A robot's backup cells and encoder board sit on the inside of a removable steel hatch, 2 mm thick. This part ties two cable bundles, each about 13 mm across, to the hatch, so that it can hang on them without pulling a plug. From the hatch's centre, x runs across and y up. Two 4.5 mm holes for M4 screws lie at x = −18 and −2, y = 33. The circuit board covers y = −5 to 49, with its underside 8 mm above the hatch, and hides the holes from inside. The opening that everything must pass through ends at y = 55 and x = ±48. The bundles are to be held side by side about 80 mm in from the hatch, on the board's side. Allow for a 50 N tug there in any direction. We need 600 a year, for dry indoor use.

The board hides the screws, so nuts cannot be held. The bracket itself carries two M4 threads, and the screws come from outside the hatch. It is laser-cut from 3 mm S355, bent once and zinc plated. The 28 mm foot slides under the board with 5 mm to spare. The leg stands in the 6 mm strip between the board's edge and the opening's, and reaches 90 mm in.

Its width of 48 mm gives each bundle its own half. A slot in the middle and a notch in each edge, all 80 mm from the hatch, hold one tie on each side, so that neither can slide along the leg. A 50 N tug bends the root by 50 × 74 = 3.7 N m. With a section modulus of 48 × 3² / 6 = 72 mm³ that is 51 MPa, far below yield.

The part in CadQuery (millimetres):

```python
"""Hatch bracket. Takes a tie on each side of its slot, so that the opened hatch hangs on the cables' jackets, not on their plugs.

The origin is the middle of the heel, at x = -10, y = 53 on the hatch's inner face. Here x and y run against the hatch's, so the foot points down the hatch, and z runs inward.
"""

import cadquery as cq

BRACKET_T = 3
BRACKET_FOOT = 28
BRACKET_HOLES = (16, 20)
RELIEF_SIZE = (90, 48)
TIE_NOTCH, TIE_SLOT = (5, 6, 10), (10, 4, 22)  # across and along the leg, and from its end; this bracket's slot lies 10 from the end, level with the notches


def bracket_taps():
    pitch, out = BRACKET_HOLES
    return [(-pitch / 2, out), (pitch / 2, out)], 4


RELIEF_TAPS = bracket_taps()


def tie_angle(leg, width, slot, holes):
    """An angle whose leg takes cable ties, in its notches and through a slot that far from its end."""
    t = BRACKET_T
    spots, d = holes
    return (
        cq.Workplane("YZ")
        .moveTo(2 * t, 0)
        .lineTo(BRACKET_FOOT, 0)
        .lineTo(BRACKET_FOOT, t)
        .lineTo(2 * t, t)
        .radiusArc((t, 2 * t), t)
        .lineTo(t, leg)
        .lineTo(0, leg)
        .lineTo(0, 2 * t)
        .tangentArcPoint((2 * t, 0), relative=False)
        .close()
        .extrude(width / 2, both=True)
        .copyWorkplane(cq.Workplane("XZ"))
        .pushPoints([(side * width / 2, leg - TIE_NOTCH[2]) for side in (-1, 1)])
        .rect(2 * TIE_NOTCH[0], TIE_NOTCH[1])
        .cutBlind(-t)
        .copyWorkplane(cq.Workplane("XZ"))
        .center(0, leg - slot)
        .rect(TIE_SLOT[0], TIE_SLOT[1])
        .cutBlind(-t)
        .copyWorkplane(cq.Workplane("XY"))
        .pushPoints(spots)
        .circle(d / 2)
        .cutBlind(t)
    )


result = tie_angle(*RELIEF_SIZE, TIE_NOTCH[2], RELIEF_TAPS)
```
